Wanted: the small gear of a servo's second intermediate stage, with whatever it turns on. Datum: upper face of the lower bush, z up.
- Lower bush: bore 1.2 mm, 1.5 mm deep, below z = 0. Upper bush: the same bore and depth, above z = 4.95. Total end play 0.2 mm.
- Drives a hardened 32-tooth wheel, module 0.3, 20°, shift −0.56, at 6 mm centre distance, from z = 2.5 to 4.75. Reduction 4 : 1.
- Is driven through a brass wheel with a 2.0 mm bore, 2 mm long, that sits from z = 0.25 to 2.25 and must not slip.
- 40 mN·m at stall, 1,200 rpm; up to 24 N in the upper bush.
- Greased; 20,000 a year.

Eight teeth give 4 : 1, and their root circle is only 1.99 mm. Running on a separate 1.2 mm pin would leave 0.4 mm of steel under the teeth, so pinion and shaft are one piece, 7.65 mm long. It is turned and hobbed from 16MnCr5, case-hardened for the flanks, then ground on journals and seat.

The profile shift of +0.56 avoids undercut and matches the wheel. The teeth are 2.5 mm long.

The journals are 1.185 mm, for 0.015 mm of play. At the upper one's root, 24 N × 0.8 mm over 0.163 mm³ gives about 120 MPa, which is modest.

The brass wheel is pressed onto a 2.02 mm seat up to the tooth ends. At 40 mN·m the fit needs about 34 MPa of grip, well within what 0.02 mm of interference gives. At the top, a smooth collar of 1.9 mm, 0.1 mm high, runs on the bush, so the teeth never scrape it.

The part in OpenSCAD (millimetres):

```openscad
// Second pinion.

$fn = 96;

DECK_Z = 15.4;
MODULE = 0.3;
// teeth, shift, topping, thinning: profile shift and topping in modules, thinning in mm off each tooth
PINIONS = [[8, 0.5, 0.12, 0.015], [10, 0.5, 0.05, 0.015], [8, 0.56, 0.14, 0.008], [13, 0.7, 0.05, 0.006]];
WHEEL_W = [1, 1.2, 2.25];
PINION_L = [1.7, 2.5, 3.4];
WHEEL_BORE = [2.5, 2, 3];  // each wheel is pressed onto a round seat of its pinion, up to the ends of the teeth
END_THRUST_D = 1.9;
THRUST_L = 0.1;
END_BORE = 1.2;
JOURNAL_PLAY = 0.015;  // ground journals in sized bores
END_JOURNAL = END_BORE - JOURNAL_PLAY;
END_PLAY = 0.2;  // along each axis in all
REAMED_PRESS = 0.02;  // the second wheel's bore is only reamed
SEAT_D = WHEEL_BORE[1] + REAMED_PRESS;
BUSH_L = 1.5;
EDGE_BREAK = 0.1;
SMALL_LEAD_IN = 0.15;
TOWER_BUSH_Z = 20.75;
FIRST_Z = DECK_Z + BUSH_L + END_PLAY / 4;
FIRST_SEAT_L = WHEEL_W[0] + THRUST_L / 2;
THIRD_Z = FIRST_Z + FIRST_SEAT_L + PINION_L[0] + END_PLAY / 4 + THRUST_L;
COVER_BUSH_Z = THIRD_Z + PINION_L[2] + WHEEL_W[2] + THRUST_L + END_PLAY / 2;
SECOND_Z = COVER_BUSH_Z - END_PLAY / 2 - THRUST_L - PINION_L[1];

function polar(radius, angle) = radius * [cos(angle), sin(angle)];

function tip_d(gear) = MODULE * (gear[0] + 2 + 2 * gear[1] - 2 * gear[2]);

// Points of the arc from a through b to c, without c itself.
function arc(a, b, c, steps = 16) =
    let (u = b - a, v = c - a,
         centre = a + [v.y * (u * u) - u.y * (v * v), u.x * (v * v) - v.x * (u * u)] / (2 * cross(u, v)),
         from = a - centre, to = c - centre,
         start = atan2(from.y, from.x),
         sweep = atan2(cross(from, to), from * to))
    [for (i = [0 : steps - 1]) centre + polar(norm(from), start + sweep * i / steps)];

// Involute teeth of 20 degrees, the first on +x; the root lies inside the base circle.
module toothed(gear) {
    teeth = gear[0];
    shift = gear[1];
    thinning = gear[3];
    pressure = 20;
    pitch = MODULE * teeth / 2;
    base = pitch * cos(pressure);
    root = pitch + MODULE * (shift - 1.25);
    tip = tip_d(gear) / 2;
    thickness = MODULE * (PI / 2 + 2 * shift * tan(pressure)) - thinning;
    mid = (base + tip) / 2;

    function flank(radius, middle, side) =
        let (roll = acos(min(base / radius, 1)))
        polar(radius, middle + side * ((thickness / (2 * pitch) + tan(pressure) - tan(roll)) * 180 / PI - pressure + roll));

    polygon([
        for (k = [0 : teeth - 1])
            let (middle = 360 * k / teeth, following = 360 * (k + 1) / teeth)
            each concat(
                arc(flank(base, middle, -1), flank(mid, middle, -1), flank(tip, middle, -1)),
                arc(flank(tip, middle, -1), polar(tip, middle), flank(tip, middle, 1)),
                arc(flank(tip, middle, 1), flank(mid, middle, 1), flank(base, middle, 1)),
                [flank(base, middle, 1)],
                arc(flank(root, middle, 1), polar(root, (middle + following) / 2), flank(root, following, -1)),
                [flank(root, following, -1)]
            )
    ]);
}

// The (radius, height) corners of a stepped shaft; a step is [diameter, from, to, lead-in below, lead-in above].
function shaft_side(steps) = [
    for (s = steps)
        let (r = s[0] / 2, start = s[1], end = s[2], below = s[3], above = s[4])
        each concat(
            below > 0 ? [[r - below, start], [r, start + below]] : [[r, start]],
            above > 0 ? [[r, end - above], [r - above, end]] : [[r, end]]
        )
];

module shaft(steps) {
    side = shaft_side(steps);
    rotate_extrude()
        polygon(concat([[0, side[0].y]], side, [[0, side[len(side) - 1].y]]));
}

// A pinion cut on its shaft; z = 0 is the lower end of its teeth.
module pinion_shaft(gear, steps) {
    union() {
        linear_extrude(PINION_L[gear]) toothed(PINIONS[gear + 1]);
        shaft(steps);
    }
}

SECOND_SHOULDER = TOWER_BUSH_Z + END_PLAY / 2 - SECOND_Z;
JOURNAL_L = BUSH_L - END_PLAY / 4;
SECOND_THRUST_END = PINION_L[1] + THRUST_L;
SECOND_SHAFT = [
    [END_JOURNAL, SECOND_SHOULDER - JOURNAL_L, SECOND_SHOULDER, SMALL_LEAD_IN, 0],
    [SEAT_D, SECOND_SHOULDER, 0, EDGE_BREAK, 0],
    [END_THRUST_D, 0, SECOND_THRUST_END, 0, 0],  // runs through the core of the teeth
    [END_JOURNAL, SECOND_THRUST_END, SECOND_THRUST_END + JOURNAL_L, 0, SMALL_LEAD_IN]
];

pinion_shaft(1, SECOND_SHAFT);
```
